As the oil in a knee damper warms and cools, a small sprung piston follows its volume. It runs in a 10 mm bore; distances count down from the shoulder at the bore's oil end. At 20 °C its oil face stands at 10 mm. It may rise to the shoulder in the cold, and must stop 17 mm lower in the heat, just after its seal has uncovered a 1 mm spill hole at 29 mm. A plug closes the bore at 44 mm, with a 4 mm hexagon hole through it. Between plug and piston stands a coil spring, 9 mm outside and 7.5 inside, 28 mm long at 20 °C. The seal is an O-ring of 7.2 x 1.5 mm. While the damper is filled, the piston must be held at its 20 °C place from outside, through the plug. The aluminium bore sees oil at low pressure; 1,500 pistons a year.

The piston slides slowly in aluminium, so I turn it from brass C360, which cuts cleanly and runs well there.

The head is 9.92 mm across and 6 mm long, which puts its lower face at 16 mm, on the 28 mm spring. The O-ring's groove is 2 mm wide with a 7.44 mm floor.

A stem of 6.6 mm goes down inside the spring and keeps its coils in line. It is 11 mm long, so its end is 17 mm above the plug at 20 °C. The stem is therefore also the lower stop. When it lands, the middle of the O-ring is at 30 mm, below the spill hole's centre, so the oil can escape.

An M3 thread, 6 mm deep in the stem's end, takes a screw put through the plug's hexagon hole. That screw holds the piston during filling. Bevels at both ends of the head ease it into the bore.

The model, in CadQuery:

```python
"""Reservoir piston. z = 0 is the head's lower face, 16 mm below the bore's shoulder at 20 C, and z points up to the oil.
BLOCK_BOTTOM and FLOAT_Z are heights in the damper, where that shoulder is at 64."""

import math
import cadquery as cq


def tan(degrees):
    return math.tan(math.radians(degrees))


BLOCK_BOTTOM = 14
RESERVOIR_D = 10
FLOAT_Z = 48
FLOAT_L = 6
VENT_PLUG_L = 6
FLOAT_GROOVE = (RESERVOIR_D / 2 - 1.28, 2, 2)
FLOAT_SPRING_L = FLOAT_Z - BLOCK_BOTTOM - VENT_PLUG_L
FLOAT_DROP = 17
STEM_THREAD, STEM_TAP, STEM_DRILL = 3, 6, 8  # a screw through the vent plug holds the piston here while the damper is filled and closed
FLOAT_R, STEM_R, STEM_END = RESERVOIR_D / 2 - 0.04, 3.3, FLOAT_DROP - FLOAT_SPRING_L  # the stem guides the spring and lands on the vent plug
FLOAT_OUTSIDE = [(STEM_R - 0.3, STEM_END), (STEM_R, STEM_END + 0.3), (STEM_R, 0), (4.5, 0), (FLOAT_R, 0.5), (FLOAT_R, FLOAT_L - 0.8), (4.5, FLOAT_L)]


def to_axis(points):
    """An outside outline closed to the axis and turned about it."""
    outline = [(0, points[0][1]), *points, (0, points[-1][1])]
    return cq.Workplane("XZ").polyline(outline).close().revolve(360, (0, 0, 0), (0, 1, 0))


def groove(floor, z, width, mouth):
    return cq.Workplane("XY", origin=(0, 0, z)).circle(mouth).circle(floor).extrude(width)


def blind(d, depth, thread, thread_depth, z):
    """A drilled and tapped hole with its point, up from z."""
    return to_axis([
        (thread / 2, z),
        (thread / 2, z + thread_depth),
        (d / 2, z + thread_depth),
        (d / 2, z + depth),
        (0, z + depth + d / 2 / tan(59)),
    ][:4]).union(
        cq.Workplane("XZ")
        .polyline([(0, z + depth), (d / 2, z + depth), (0, z + depth + d / 2 / tan(59))])
        .close()
        .revolve(360, (0, 0, 0), (0, 1, 0))
    )


piston = (
    to_axis(FLOAT_OUTSIDE)
    .cut(groove(*FLOAT_GROOVE, RESERVOIR_D))
    .cut(blind(2.5, STEM_DRILL, STEM_THREAD, STEM_TAP, STEM_END))
)

result = piston
```
